Inside the nose of a milling spindle, a ring must turn the tool holder with the shaft and let it in one way round only. It sits in a 28 mm H6 bore from 20.5 to 38 mm behind the nose face, where two 3 mm pins come in through the shaft wall on opposite sides, 35 mm behind the face, their inner ends at 12.4 mm radius; clamping jaws up to 22.4 mm across move inside it. The holder's hollow shank ends 20 mm behind the face and has two opposite slots, 8.05 mm wide, 6 and 3.5 mm deep; the torque is 1.6 Nm at up to 25,000 rpm, coolant and fine chips get in, and 300 are needed a year.

Two keys of unequal length do both jobs. They stand 6 and 3.5 mm forward of the ring and stop 0.5 mm short of the slot bottoms. A holder turned by half a turn meets the long key 2 mm too early and cannot seat.

The keys are 7.9 mm wide, for 0.075 mm of play on each flank, and their tips have 0.8 mm chamfers to find the slots. If the short key carried all the torque, about 130 N would press on 5.5 mm² of flank, or 24 MPa.

A 23 mm bore clears the jaws by 0.3 mm all round and leaves a 2.5 mm wall. The pin holes are blind, with 0.9 mm of metal left, so no pin can reach the jaws.

Tool changes rub the keys, so the ring is turned and milled in 16MnCr5, then case-hardened 0.5 mm deep.  The outside is ground to 27.97 mm, a slip fit for retaining compound.

CAD program (build123d, mm):

```python
"""Drive ring. Keys for the 8.05 slots of the HSK 40 shank, 6 and 3.5 deep, so that it goes in one way only. The ring slides into the ground socket.
z = 0 is the ring's front face, 20.5 behind the nose face; z rises into the spindle, so the keys point down."""

from build123d import *

FRONT_BORE = 45
SOCKET_Z = 20.5
DRIVE_D, DRIVE_BORE, DRIVE_H, DRIVE_PLAY = 28, 23, 17.5, 0.03
KEY_W = 7.9
LONG_KEY = 6
SHORT_KEY = 3.5
KEY_LEAD = 0.8
DRIVE_PIN_Z = 35
DRIVE_PIN_R = 12.4
DRIVE_PIN_HOLE = 3.05
UP = (Align.CENTER, Align.CENTER, Align.MIN)


def section(outside, inside=()):
    """Half section of a round piece from its outside and inside, each as (diameter, height), rising."""
    inside = inside or [(0, outside[0][1]), (0, outside[-1][1])]
    with BuildSketch(Plane.XZ) as sketch:
        Polygon(*[(d / 2, z) for d, z in [*outside, *reversed(inside)]], align=None)
    return sketch.sketch


def inner(d, z0, z1, c=0.3):
    """A plain bore with both mouths chamfered."""
    return [(d + 2 * c, z0), (d, z0 + c), (d, z1 - c), (d + 2 * c, z1)]


def radial(angle, r, z):
    """A place on radius r whose z axis points outward."""
    return Rot(0, 0, angle) * Pos(r, 0, z) * Rot(0, 90, 0)


def drive_pin_holes(z):
    with Locations(*[radial(a, DRIVE_PIN_R, z) for a in (0, 180)]):
        Cylinder(DRIVE_PIN_HOLE / 2, FRONT_BORE, align=UP, mode=Mode.SUBTRACT)


DRIVE_OUT = [(DRIVE_D - 0.2, -LONG_KEY), (DRIVE_D - 0.2, 0.3), (DRIVE_D - DRIVE_PLAY, 0.6), (DRIVE_D - DRIVE_PLAY, DRIVE_H - 0.5), (DRIVE_D - 1, DRIVE_H)]
DRIVE_IN = [(DRIVE_BORE, -LONG_KEY), *inner(DRIVE_BORE, 0, DRIVE_H)[2:]]
KEYS = [(1, LONG_KEY), (-1, SHORT_KEY)]

with BuildPart() as part:
    Cylinder(DRIVE_D, DRIVE_H, align=UP)
    for side, h in KEYS:
        with BuildSketch(Plane.YZ):
            Polygon((0, 0), (0, -h), (KEY_W / 2 - KEY_LEAD, -h), (KEY_W / 2, KEY_LEAD - h), (KEY_W / 2, 0), align=None)
            mirror(about=Plane.YZ)
        extrude(amount=DRIVE_D, dir=(side, 0, 0))
    revolve(section(DRIVE_OUT, DRIVE_IN), Axis.Z, mode=Mode.INTERSECT)
    drive_pin_holes(DRIVE_PIN_Z - SOCKET_Z)

result = part.part
```
